- Job: the hard end stop of a powered leg joint, should the controller overrun.
- Datum: joint axis, at the inner face of the limb's spar. The part sits on that face, below the axis.
- In the spar: two hardened 4 mm dowels at x = ±16, y = -55.5, and passages to M4 threads at x = ±7.5, y = -55.5.
- Facing it, 0.5 mm off the spar, turns a link with a round head of 47 mm radius. A notch in its rim, 5 mm deep, reaches in to radius 39.5.
- The notch's end walls are radial and lie 10.8° beyond the working range. Contact must come 1 to 1.5° beyond the range.
- Load: the drive's peak of 107 N m, from either side.
- Must lie within 6 mm of the spar's face.
- 160 needed yearly.

The contact angle fixes the nose. It reaches 9.6° to either side of its middle, so the notch's walls, at 10.8°, meet it 1.2° past the range. Its flanks lie about 2° off radial, so contact begins near the inner end, 43.4 mm from the axis, with 107,000 / 43.4 = 2,465 N.

- A flat 5 mm block of 304 stainless, laser-cut, gives that shape and leaves 0.5 mm to the notch's floor. Behind the nose it widens to 42 mm to reach the dowels.
- Screws alone would slip in their clearance, so a dowel takes the blow. With the turning effect added it carries about 2.65 kN: 2,650 / 12.6 = 210 MPa in shear.
- Only one dowel has a round hole. The other sits in a slot with 0.3 mm either way along their common line. It keeps the block from turning, and the dowels' spacing need not be exact.
- The holes and slot are cut on the mill in one set-up. Two countersunk M4 screws hold the block down.

CAD program (FreeCAD, mm):

```python
"""Stop block, with its origin on the joint's axis. The face at z = 5 sits on the spar; the one at z = 0, with the countersinks, is turned away from it."""

import FreeCAD as App
import Part
from FreeCAD import Vector

SIDES = (-1, 1)  # the two signs of x, for holes in pairs
DOWEL_D = 4
STOP_IN, STOP_HALF, STOP_T, STOP_END, STOP_NOSE, STOP_ROW = 42, 21, 5, -61, 8, -55.5
STOP_FLOAT = 0.3


def both(*points):
    return [(side * x, y) for x, y in points for side in SIDES]


STOP_HOLES = both((7.5, STOP_ROW))
STOP_DOWELS = both((16, STOP_ROW))
LINK_R = 47
CLEAR = {2: 2.4, 2.5: 2.9, 3: 3.4, 4: 4.5, 5: 5.5, 6: 6.6, 8: 9}
SINK = 2.24  # ISO 10642 head over thread
TIGHT = 0.02


def sunk(m, depth, x, y):
    """A clearance hole up from z = 0, with the countersink of ISO 10642."""
    across = SINK * m
    sink = (across - CLEAR[m]) / 2
    head = Part.makeCone(across / 2, CLEAR[m] / 2, sink, Vector(x, y, 0))
    shank = Part.makeCylinder(CLEAR[m] / 2, depth - sink, Vector(x, y, sink))
    return head.fuse(shank)


def mirrored(half):
    """The corners of a symmetric outline, from those of its +x half."""
    return [*half, *((-c[0], *c[1:]) for c in reversed(half))]


def slab(corners, height):
    """Extrudes an outline through corners (x, y, radius) from z = 0."""
    points = [Vector(x, y, 0) for x, y, r in corners]
    body = Part.Face(Part.makePolygon(points + points[:1])).extrude(Vector(0, 0, height))
    for x, y, r in corners:
        middle = Vector(x, y, height / 2)
        edges = [e for e in body.Edges if e.CenterOfMass.distanceToPoint(middle) < 1e-4]
        body = body.makeFillet(r, edges)
    return body


def oblong(a, b, width, height):
    """A slot between two centres, a to the left of b."""
    r = width / 2
    (ax, ay), (bx, by) = a, b
    a0, a1 = Vector(ax, ay - r, 0), Vector(ax, ay + r, 0)
    b0, b1 = Vector(bx, by - r, 0), Vector(bx, by + r, 0)
    wire = Part.Wire([
        Part.LineSegment(a0, b0).toShape(),
        Part.Arc(b0, Vector(bx + r, by, 0), b1).toShape(),
        Part.LineSegment(b1, a1).toShape(),
        Part.Arc(a1, Vector(ax - r, ay, 0), a0).toShape(),
    ])
    return Part.Face(wire).extrude(Vector(0, 0, height))


def stop_slot():
    """It lies along the line of the two dowels, and keeps the block from turning about the first."""
    x, y = STOP_DOWELS[1]
    return oblong((x - STOP_FLOAT, y), (x + STOP_FLOAT, y), DOWEL_D + TIGHT, STOP_T)


block = slab(mirrored([(STOP_NOSE * STOP_IN / LINK_R, -STOP_IN, 1), (STOP_NOSE, -LINK_R - 1.5, 1), (STOP_HALF, -LINK_R - 2.5, 2), (STOP_HALF, STOP_END, 2)]), STOP_T)
for x, y in STOP_HOLES:
    block = block.cut(sunk(4, STOP_T, x, y))
block = block.cut(Part.makeCylinder(DOWEL_D / 2, STOP_T, Vector(*STOP_DOWELS[0], 0)))
block = block.cut(stop_slot())

result = block.removeSplitter()
Part.show(result)
```
